In a drone's duct a small motor lies flat and turns an upright propeller shaft through bevel gears. This part closes the gears in, holds the shaft's upper bush and clamps the motor. Take x from the shaft's axis along the motor, and z from the drone's underside. The cradle below ends at z 4.2, which is also the motor's axis; the can is 7 mm across, from x 4.8 to 20.8. Screws of 1.2 mm come up to z 7.4 at (10, ±4.9) and (-5.4, 0), where the cradle has a 1.94 mm socket, 0.8 deep. The gear wheel is 5.7 mm across. The bush is 2 mm across and 1 long, with a 3 x 0.3 flange whose lower face lies at z 7.18, and takes up to 0.23 N of lift. The duct's wall, 18.3 mm in inner radius and about 1 mm thick, has a window over the motor for the cap's rear end, 9.2 mm wide at z 4.2 and open at the top. The propeller comes down to z 8.9, and cooling air must reach the can. Yearly need: 200,000.

This cap sets the upper bearing's place and has to keep a grip on a warm motor, so I choose nylon with 30% glass, injection moulded, for stiffness in thin sections.

The top is at z 8.6, 0.3 mm under the propeller at its lowest. A round drum of 4.05 mm radius encloses the gears, and the bush is pressed into its roof from below, so lift pushes the flange against its seat.

A spigot of 1.9 mm enters the cradle's socket and locates the cap, and the can itself keeps it from turning. Beside the can the cap stands 0.15 mm clear of the cradle. The two screws there therefore draw the 2.4 mm strap down on the motor, whose seat is 0.04 mm under size.

Between hood, strap and a rear arch the can lies bare to the air; only two low rails join them. The pilot holes end at z 8, closed on top.

CAD program (FreeCAD, mm):

```python
"""Motor cap."""

import math
import FreeCAD as App
import Part
from FreeCAD import Vector

WALL = 0.95
POST_DRAFT = 1
AXIS_Z = 4.2  # motor axis, and the joint between cradle and cap
MOTOR_D, MOTOR_L, MOTOR_FRONT = 7, 16, 4.8  # coreless motor 716
MOTOR_TAIL = MOTOR_FRONT + MOTOR_L
MOTOR_GRIP, STRAP_LIFT = 0.04, 0.15  # the cap stands clear of the cradle beside the can, so its screws draw the strap onto it
CRADLE_START = 3.8
NOSE_R = 3.4
TAIL_ROOM = 0.2
GEAR_ROOM_R, PINION_ROOM_R, PINION_ROOM_START = 3.1, 2.4, 1.8
DRUM_R, CAP_TOP = GEAR_ROOM_R + WALL, 8.6
STRAP_X, STRAP_Y, OUTER_POST_X = 10, 4.9, -5.4
POSTS = [(STRAP_X, STRAP_Y), (STRAP_X, -STRAP_Y), (OUTER_POST_X, 0)]
STRAP_W = 2.4
CAP_PILOT_D = 0.95
CAP_PILOT_TOP = 8
SPIGOT_D = 1.9
SPIGOT_L = 0.7
SPIGOT_LEAD = 0.15
HOOD_R, HOOD_END, RAIL_H, ARCH_START, ARCH_L, ARCH_W = 4.3, 6.8, 1.3, 17.4, 1.8, 8.9
WHEEL_BACK = 2.6
COLLAR_T = 0.35
SHAFT_Z = 1.1
ROTOR_RISE = 0.03
KNURL_TO = AXIS_Z + WHEEL_BACK - SHAFT_Z
COLLAR_TOP = KNURL_TO + COLLAR_T
BUSH_FLANGE_T = 0.3
CAP_SEAT_D = 1.98
GEAR_ROOF_Z = SHAFT_Z + COLLAR_TOP + ROTOR_RISE + BUSH_FLANGE_T


def lean(height, angle=POST_DRAFT):
    return height * math.tan(math.radians(angle))


def across_motor(x):
    """The plane square to the motor's axis, x from the rotor's."""
    return App.Placement(Vector(x, 0, AXIS_Z), App.Rotation(Vector(1, 1, 1), 120))


def half_round(radius, start, length):
    """The upper half of a cylinder on the motor's axis."""
    half = Part.makeCylinder(radius, length, Vector(0, 0, 0), Vector(0, 0, 1), 180)
    half.Placement = across_motor(start)
    return half


def slot_wire(a, b, radius):
    """A slot's outline around the centres a and b."""
    along = (b - a).normalize() * radius
    side = Vector(-along.y, along.x, 0)
    return Part.Wire([
        Part.LineSegment(a - side, b - side).toShape(),
        Part.Arc(b - side, b + along, b + side).toShape(),
        Part.LineSegment(b + side, a + side).toShape(),
        Part.Arc(a + side, a - along, a - side).toShape(),
    ])


def rounded_wire(x, z, length, width, radius):
    """A rectangle with round corners, centred on (x, 0, z)."""
    u, v = length / 2, width / 2
    i, j = u - radius, v - radius
    k = radius * math.sqrt(0.5)

    def at(px, py):
        return Vector(x + px, py, z)

    return Part.Wire([
        Part.LineSegment(at(-i, -v), at(i, -v)).toShape(),
        Part.Arc(at(i, -v), at(i + k, -j - k), at(u, -j)).toShape(),
        Part.LineSegment(at(u, -j), at(u, j)).toShape(),
        Part.Arc(at(u, j), at(i + k, j + k), at(i, v)).toShape(),
        Part.LineSegment(at(i, v), at(-i, v)).toShape(),
        Part.Arc(at(-i, v), at(-i - k, j + k), at(-u, j)).toShape(),
        Part.LineSegment(at(-u, j), at(-u, -j)).toShape(),
        Part.Arc(at(-u, -j), at(-i - k, -j - k), at(-i, -v)).toShape(),
    ])


def drafted_slot(a, b, width):
    """A slot from the joint to the cap's top, between the centres a and b."""
    inset = lean(CAP_TOP - AXIS_Z)
    low = slot_wire(Vector(a[0], a[1], AXIS_Z), Vector(b[0], b[1], AXIS_Z), width / 2)
    high = slot_wire(Vector(a[0], a[1], CAP_TOP), Vector(b[0], b[1], CAP_TOP), width / 2 - inset)
    return Part.makeLoft([low, high], True, True)


def round_top(shape):
    return shape.makeFillet(0.15, [e for e in shape.Edges if e.CenterOfMass.z > CAP_TOP - 0.001])


def drive_room():
    """The room for motor and gears between cradle and cap."""
    height = GEAR_ROOF_Z - AXIS_Z
    gears = Part.makeCone(GEAR_ROOM_R, GEAR_ROOM_R - lean(height), height, Vector(0, 0, AXIS_Z))
    pinion = half_round(PINION_ROOM_R, PINION_ROOM_START, MOTOR_FRONT - PINION_ROOM_START)
    motor = half_round((MOTOR_D - MOTOR_GRIP) / 2, MOTOR_FRONT, MOTOR_L + TAIL_ROOM)
    return gears.fuse([pinion, motor])


def cap_pockets():
    """Bush seat and the screws' pilot holes of a cap."""
    seat = CAP_SEAT_D / 2
    bush = Part.makeCylinder(seat, CAP_TOP - GEAR_ROOF_Z, Vector(0, 0, GEAR_ROOF_Z))
    lead = Part.makeCone(seat + 0.15, seat, 0.15, Vector(0, 0, GEAR_ROOF_Z))
    depth = CAP_PILOT_TOP - AXIS_Z + SPIGOT_L
    pilots = [Part.makeCylinder(CAP_PILOT_D / 2, depth, Vector(x, y, CAP_PILOT_TOP - depth)) for x, y in POSTS]
    return bush.fuse([lead] + pilots)


def strap_relief():
    """The gap between cap and cradle, from the gear housing to the motor's tail."""
    start, top = CRADLE_START - 1, AXIS_Z + STRAP_LIFT
    y = -2 * STRAP_Y
    corners = [
        Vector(start - 0.3, y, AXIS_Z - STRAP_LIFT),
        Vector(MOTOR_TAIL, y, AXIS_Z - STRAP_LIFT),
        Vector(MOTOR_TAIL, y, top),
        Vector(start + 0.3, y, top),
    ]
    return Part.Face(Part.makePolygon(corners + corners[:1])).extrude(Vector(0, 4 * STRAP_Y, 0))


def make_motor_cap():
    nose = half_round(NOSE_R, 0, CRADLE_START)
    hood = half_round(HOOD_R, CRADLE_START, ARCH_START + ARCH_L / 2 - CRADLE_START)
    # the can shows between hood, strap and arch; two rails remain
    hood = hood.cut(Part.makeBox(MOTOR_L, 3 * HOOD_R, HOOD_R, Vector(HOOD_END, -1.5 * HOOD_R, AXIS_Z + RAIL_H)))

    height = CAP_TOP - AXIS_Z
    inset = lean(height)
    drum = Part.makeCone(DRUM_R, DRUM_R - inset, height, Vector(0, 0, AXIS_Z))
    outer_post = drafted_slot((OUTER_POST_X, 0), (0, 0), STRAP_W)
    drum = round_top(drum.fuse(outer_post).removeSplitter())
    strap = round_top(drafted_slot((STRAP_X, -STRAP_Y), (STRAP_X, STRAP_Y), STRAP_W))
    arch_x = ARCH_START + ARCH_L / 2
    arch = round_top(Part.makeLoft([
        rounded_wire(arch_x, AXIS_Z, ARCH_L, ARCH_W, 0.3),
        rounded_wire(arch_x, CAP_TOP, ARCH_L - 2 * inset, ARCH_W - 2 * inset, 0.3 - inset),
    ], True, True))

    cap = nose.fuse([hood, drum, strap, arch]).removeSplitter()
    cap = cap.cut(drive_room())
    cap = cap.cut(strap_relief())

    spigot_end = AXIS_Z - SPIGOT_L
    spigot = Part.makeCylinder(SPIGOT_D / 2, SPIGOT_L, Vector(OUTER_POST_X, 0, spigot_end))
    spigot = spigot.makeChamfer(SPIGOT_LEAD, [e for e in spigot.Edges if e.CenterOfMass.z < spigot_end + 0.001])
    cap = cap.fuse(spigot)
    return cap.cut(cap_pockets()).removeSplitter()


result = make_motor_cap()
Part.show(result)
```
